- Job: hold a satellite receiver with compass clear above a drone's body, with open sky over it.
- The receiver is a 32 g puck, 52 across, with a flat underside 44 across. It is bonded on level, its centre 214 from the body's axis toward the nose and its underside 76 above the body's seam plane.
- The foot is bonded on the body's double-curved plastic shoulder. There the skin has an 8 mm cable hole, 205 from the axis and 51 above the seam, square to a surface that faces 28° above level.
- The puck's 3 mm cable runs down inside to that hole.
- Just behind is a hatch of 187 radius that lifts straight up.
- Landing shocks of 4 g; rain and sun.
- 60 a year.

At 4 g the puck weighs only 1.3 N, so shape decides, not strength. The foot has to match a double-curved shoulder, and the cable needs a hollow way through a leaning stalk. Printing in PA12 powder gives both without a tool, which suits 60 a year; the piece is then painted.

The stalk leans toward the nose, and its top is centred 214 from the axis. The foot thus stands on the shoulder while the puck's inner edge, at 188, stays outside the hatch's 187 radius.

It is round, 26 across at the waist and 30 at the top, which gives the puck a ring to be bonded on. The wall is about 3, and the bore of 20 or more passes the cable easily. The foot is cut to the body's surface with 0.2 left for adhesive.

CAD program (FreeCAD, mm):

```python
"""Puck mast. From the seam's level on the body's axis; its foot is a saddle on the shell."""

import math
import FreeCAD as App
import Part
from FreeCAD import Vector


def way(angle, rise=0):
    a, b = math.radians(angle), math.radians(rise)
    return Vector(math.cos(a) * math.cos(b), math.sin(a) * math.cos(b), math.sin(b))


ARMS = [30, 90, 150, 210, 270, 330]  # where the body's six arm stubs point, in degrees from +x; the nose is at 180
SEAM_Z = 373
TOP_Z = 444
RIM_R = 187
WAIST_R = 216
CUFF_X, STUB_R = 270, 31
GLUE_LINE = 0.2
UPPER = (TOP_Z - SEAM_Z, RIM_R, 22, 0.55)  # height, rim, slope at the rim, fullness
PUCK_X = -214
PUCK_Z = 449


def handle(angle):
    """The length of a Bezier handle for an arc of that angle and radius 1."""
    return 4 / 3 * math.tan(math.radians(angle) / 4)


def flank_net(high, rim_r, slope, fullness, wall, lead=28, reach=46, flare=1.4):
    """Control net of the flank that runs smoothly from the waist between two stubs to one round stub."""
    corner = way(30) * (rim_r - wall * math.tan(math.radians(slope) / 2)) + Vector(0, 0, high - wall)
    rim, ratio = handle(60) * math.hypot(corner.x, corner.y), handle(90) / handle(45)
    shoulder = way(30, -slope) * (rim * math.tan(math.radians(lead)) / ratio)
    waist = [corner, corner + shoulder, way(30) * (WAIST_R - wall - 1) + Vector(0, 0, fullness * (high - wall)), way(30) * (WAIST_R - wall)]
    hollow = [p + way(-60) * reach + (waist[min(i + 1, 3)] - p) * (reach * ratio / rim * (1 - i / 3)) for i, p in enumerate(waist)]
    r, k = STUB_R - wall, handle(45)
    c = r * math.sqrt(0.5)
    cuff = [Vector(CUFF_X, c, c), Vector(CUFF_X, c + k * c, c - k * c), Vector(CUFF_X, r, k * r), Vector(CUFF_X, r, 0)]
    return [waist, hollow, [Vector(CUFF_X - 30, p.y * flare, p.z * flare) for p in cuff], cuff]


def tube(sections, wall):
    """A smooth loft through circles given as x, z and radius, drawn in by the wall."""
    rings = [Part.Wire([Part.makeCircle(r - wall, Vector(x, 0, z))]) for x, z, r in sections]
    return Part.makeLoft(rings, True, False, False, 8)


top = PUCK_Z - SEAM_Z
sections = ((PUCK_X + 18, 30, 14), (PUCK_X + 6, 54, 13), (PUCK_X, top, 15))
mast = tube(sections, 0).cut(tube(sections, 3))

# The two flanks that meet at the nose, thickened into the body so that they overlap behind the waist
surface = Part.BezierSurface()
surface.increase(3, 3)
for i, row in enumerate(flank_net(*UPPER, -GLUE_LINE), 1):
    for j, p in enumerate(row, 1):
        surface.setPole(i, j, p)
flank = surface.toShape().rotated(Vector(0, 0, 0), Vector(0, 0, 1), ARMS[2])
shell = flank.extrude(Vector(60, -20, 0))

result = mast.cut([shell, shell.mirror(Vector(0, 0, 0), Vector(0, 1, 0))])
Part.show(result)
```
